Design the fixed internal gear of a small planetary gearbox. Stations run from its flange's front seat on the housing, positive toward the motor. Three planets of 27 teeth, module 0.8, 20°, 16 mm wide, orbit at 21.6 mm radius from -41.7 to -25.7, entering from the motor side. The 81-tooth ring takes 887 N a tooth steadily. Its flange is squeezed between housing and input housing by four M4 screws (45°) and four M5 (0°) on an 83 mm circle, past a 4 mm dowel at 202.5°, carrying 230 N m. The housing bore is 73 mm, with a ramp 3 mm long at its mouth. From behind, a 66.95 mm spigot with an O-ring reaches in to -17. A 94 mm bore surrounds the flange; a 66 mm carrier turns up to -43. Grease must not leak past at -25 to +90 °C. The shop cannot finish teeth after hardening. Quantity: 1,500 a year.

Teeth that cannot be corrected after hardening must not be hardened after cutting. The blank is 42CrMo4 tube, tempered first, then turned and broached; the hollow flanks see only about 760 MPa. The seat is ground last, on a mandrel in the teeth, so it runs true to them.

The broach needs a free way out, so the bore behind the teeth is 67 mm, just over the 66.8 mm roots. A cone between them leads the planets in. The teeth are 18 mm wide, covering the planets with 0.5 mm in front and 1.5 behind. Their tips stop at 63.4 mm to clear the planets' root fillets.

Outside, 72.97 mm slides into the housing and leaves 3.1 mm of steel over the roots. The 3 mm flange carries the torque, so the ring needs no press fit. A 70 mm groove holds an O-ring in front of the housing's ramp.

The part in CadQuery (millimetres):

```python
"""Ring gear. The fixed ring, with a gap on +X. It slides into the housing, and its clamped flange carries the torque.

Z is the gearbox's axis, and +Z runs toward the motor. z = 0 is the gearbox's output face: the flange's front seat,
from which the brief counts its stations, lies at z = 99.
"""

import math
import cadquery as cq

BODY_L = 87
LEAD = 0.5  # lead-in chamfer of shaft ends, spigots and seats
BREAK = 0.2  # edge break
MOUTH = 0.3  # countersinks and small chamfers
RELIEF_W, RELIEF_DEEP, RELIEF_R, RELIEF_RAMP = 2.5, 0.3, 0.6, 15  # undercut DIN 509 E beside ground seats
SEAL_LEAD, SEAL_LEAD_L = 1, 3  # a side and long: the ramp over which an O-ring enters its bore
SLIP_FIT = 0.03  # centring seats that go together by hand
DIAGONALS = (45, 135, 225, 315)
SQUARE = (0, 90, 180, 270)
HOUSING_SCREW_CLEAR = 4.5  # clearance hole for ISO 4762 M4
ADAPTER_SCREW_CLEAR = 5.5  # clearance hole for ISO 4762 M5
CARRIER_BEARING_WIDTH = 13  # 6006-2RS C4
WASHER_T = 1.2  # hardened support washer, form S
O_RING_DEEP = 1.5
O_RING_SLOT = 2.8
MODULE, PRESSURE_ANGLE = 0.8, 20
SUN_TEETH = 27
PLANET_TEETH = 27
RING_TEETH = SUN_TEETH + 2 * PLANET_TEETH
THINNED = 0.02  # off each wheel's teeth: 0.04 of backlash a mesh; with the play of the planets' needle bearings, 8.4 arcmin at the gearbox's output
RING_W = 18
RING_TIP_D = MODULE * (RING_TEETH - 1.75)  # short tips clear the planets' root fillets
RING_ROOT_D = MODULE * (RING_TEETH + 2.5)
CARRIER_BEARING_AT = 28
SHOULDER_AT = CARRIER_BEARING_AT + CARRIER_BEARING_WIDTH
CARRIER_AT = SHOULDER_AT + 1
CARRIER_T = 14
CARRIER_BACK_AT = CARRIER_AT + CARRIER_T
PLANET_PLAY = 0.1  # to each washer
PLANET_AT = CARRIER_BACK_AT + WASHER_T + PLANET_PLAY
FLANGE_D, FLANGE_PCD = 93.5, 83
HOUSING_END_AT = BODY_L + 12
RING_FLANGE_END_AT = HOUSING_END_AT + 3
LOCATING_ANGLES = (202.5,)
LOCATING_FREE_D = 4.2
RING_D, RING_BORE = 73, 67  # its seat in the housing, and the input housing's seat in it
RING_AT = PLANET_AT - 0.5
RING_END_AT = RING_AT + RING_W
RING_MOUTH_AT = RING_END_AT + (RING_BORE - RING_TIP_D) / 2  # the teeth end in a cone that leads the planets in
RING_SEAL_AT = HOUSING_END_AT - SEAL_LEAD_L - 3
RING_SEAL_D = RING_D - 2 * O_RING_DEEP


def on_circle(pcd, angles):
    return [(pcd / 2 * math.cos(math.radians(a)), pcd / 2 * math.sin(math.radians(a))) for a in angles]


def polar(r, angle):
    return r * math.cos(angle), r * math.sin(angle)


def flank(teeth, thickness, r_from, r_to, steps=6):
    """Radius and half angle along the involute of an outside tooth with that thickness at the pitch circle."""
    alpha, pitch_r = math.radians(PRESSURE_ANGLE), MODULE * teeth / 2
    base_r = pitch_r * math.cos(alpha)
    first, last = (math.sqrt(max((r / base_r) ** 2 - 1, 0)) for r in (r_from, r_to))
    rolls = [first + (last - first) * k / steps for k in range(steps + 1)]
    return [(base_r * math.hypot(1, t), thickness / (2 * pitch_r) + math.tan(alpha) - alpha - t + math.atan(t)) for t in rolls]


def tooth_gap(side, root_r):
    """The outline of one gap about +X; side is its upper flank, starting at the root."""
    upper, lower = [polar(r, a) for r, a in side], [polar(r, -a) for r, a in side]
    return (
        cq.Workplane("XY", origin=(0, 0, RING_AT))
        .spline(upper)
        .lineTo(*lower[-1])
        .spline(lower[-2::-1], includeCurrent=True)
        .threePointArc((root_r, 0), upper[0])
        .wire()
    )


def ring_flank(tip_d):
    """One flank of a gap in the ring gear, from its root fillet in to that diameter."""
    return flank(RING_TEETH, math.pi * MODULE / 2 + THINNED, MODULE * (RING_TEETH / 2 + 1.05), tip_d / 2, steps=4)


tip_r, bore_r, flange_r = RING_TIP_D / 2, RING_BORE / 2, FLANGE_D / 2
outside_r = (RING_D - SLIP_FIT) / 2
floor_r = outside_r - RELIEF_DEEP
ramp = RELIEF_DEEP / math.tan(math.radians(RELIEF_RAMP))

ring = (
    cq.Workplane("XZ")
    .moveTo(tip_r, RING_AT + BREAK)
    .lineTo(tip_r + BREAK, RING_AT)
    .lineTo(outside_r - LEAD, RING_AT)
    .lineTo(outside_r, RING_AT + LEAD)
    # O-ring groove
    .lineTo(outside_r, RING_SEAL_AT - O_RING_SLOT / 2)
    .lineTo(RING_SEAL_D / 2, RING_SEAL_AT - O_RING_SLOT / 2)
    .lineTo(RING_SEAL_D / 2, RING_SEAL_AT + O_RING_SLOT / 2)
    .lineTo(outside_r, RING_SEAL_AT + O_RING_SLOT / 2)
    # undercut
    .lineTo(outside_r, HOUSING_END_AT - RELIEF_W)
    .lineTo(floor_r, HOUSING_END_AT - RELIEF_W + ramp)
    .lineTo(floor_r, HOUSING_END_AT - RELIEF_R)
    .tangentArcPoint((RELIEF_R, RELIEF_R))
    # flange
    .lineTo(flange_r - BREAK, HOUSING_END_AT)
    .lineTo(flange_r, HOUSING_END_AT + BREAK)
    .lineTo(flange_r, RING_FLANGE_END_AT - MOUTH)
    .lineTo(flange_r - MOUTH, RING_FLANGE_END_AT)
    # bore
    .lineTo(bore_r + SEAL_LEAD, RING_FLANGE_END_AT)
    .lineTo(bore_r, RING_FLANGE_END_AT - SEAL_LEAD_L)
    .lineTo(bore_r, RING_MOUTH_AT)
    .lineTo(tip_r, RING_END_AT)
    .close()
    .revolve(360, (0, 0, 0), (0, 1, 0))
)

gap = tooth_gap(ring_flank(RING_TIP_D - MODULE / 2), RING_ROOT_D / 2).extrude(RING_MOUTH_AT - RING_AT).val()
gaps = cq.Workplane("XY").polarArray(0, 0, 360, RING_TEETH).eachpoint(lambda loc: gap.moved(loc))
ring = ring.cut(gaps)

ring = (
    ring.faces(">Z")
    .workplane(origin=(0, 0, 0))
    .pushPoints(on_circle(FLANGE_PCD, DIAGONALS))
    .hole(HOUSING_SCREW_CLEAR)
    .pushPoints(on_circle(FLANGE_PCD, SQUARE))
    .hole(ADAPTER_SCREW_CLEAR)
    .pushPoints(on_circle(FLANGE_PCD, LOCATING_ANGLES))
    .hole(LOCATING_FREE_D)
)

result = ring
```
